- Holds the back plate of a compact air cylinder behind a sliding carriage.
- Datum: carriage rear face y = 0, carriage top z = 0, cylinder centre line x = 0.
- The rear face of the carriage has two M8 threads, 13 mm deep, at x = ±22, z = -11.
- The back plate is 64 mm wide and 25 mm thick. It stands from y = 30 to y = 55 with its underside at z = 0. That underside has two M6 threads, 17 mm deep, at x = ±8, y = 42.5.
- The cylinder itself is 64 mm wide and hangs 1 mm above z = 0 in front of the back plate.
- Worst load: the cylinder pushes the back plate rearward with 1,520 N at z = 33.
- Nothing stands within 70 mm below z = 0.
- Splashed and washed daily; 150 a year.

The rearward push tries to open the joint at the carriage, so this block is sized by its screws.

It is 64 mm wide like the cylinder, 55 mm long to end flush with the back plate, and 22 mm thick. The joint tips about its lower edge: 1,520 N x (33 + 22) / 11 = 7.6 kN, or 3.8 kN in each M8. On 36.6 mm² that is 104 MPa. A thinner block would shorten the 11 mm lever and load the screws more.

The M8 screws run lengthwise from the rear through the whole block. Their heads sink 11 mm, below the rear face. Two M6 screws come up from below into the back plate, with heads sunk 7 mm. They pass between the long screws.

All of this is drilling from two sides of a plain block, so it is milled from 6061-T6 bar, tumbled and hard anodised.

The part in FreeCAD (millimetres):

```python
"""Cylinder foot."""

import FreeCAD as App
import Part
from FreeCAD import Vector

CLEAR = {4: 4.5, 5: 5.5, 6: 6.6, 8: 9, 10: 11, 12: 13.5}
COUNTERBORE = {4: 8, 5: 10, 6: 11, 8: 15}
CAR_BACK = 75
CLAMP_W = 64
CLAMP_L = 60
CLAMP_FRONT = 45
CLAMP_BACK = CLAMP_FRONT + CLAMP_L
BACK_T, FOOT_T = 25, 22
FOOT_L = CLAMP_BACK + BACK_T - CAR_BACK
FOOT_SCREW_X, FOOT_SINK, BACK_SCREW_X, M6_SINK = 22, 11, 8, 7
BACK = Vector(0, 1, 0)
DOWN = Vector(0, 0, -1)


def counterbored(size, depth, length, point, way):
    """A screw hole to cut, sunk from point against way."""
    hole = Part.makeCylinder(CLEAR[size] / 2, length, point, -way)
    sink = Part.makeCylinder(COUNTERBORE[size] / 2, depth, point, -way)
    return hole.fuse(sink)


foot = Part.makeBox(CLAMP_W, FOOT_L, FOOT_T, Vector(-CLAMP_W / 2, 0, -FOOT_T))
for x in (-FOOT_SCREW_X, FOOT_SCREW_X):
    foot = foot.cut(counterbored(8, FOOT_SINK, FOOT_L + 1, Vector(x, FOOT_L, -FOOT_T / 2), BACK))
for x in (-BACK_SCREW_X, BACK_SCREW_X):
    foot = foot.cut(counterbored(6, M6_SINK, FOOT_T + 1, Vector(x, FOOT_L - BACK_T / 2, -FOOT_T), DOWN))

result = foot.removeSplitter()
Part.show(result)
```
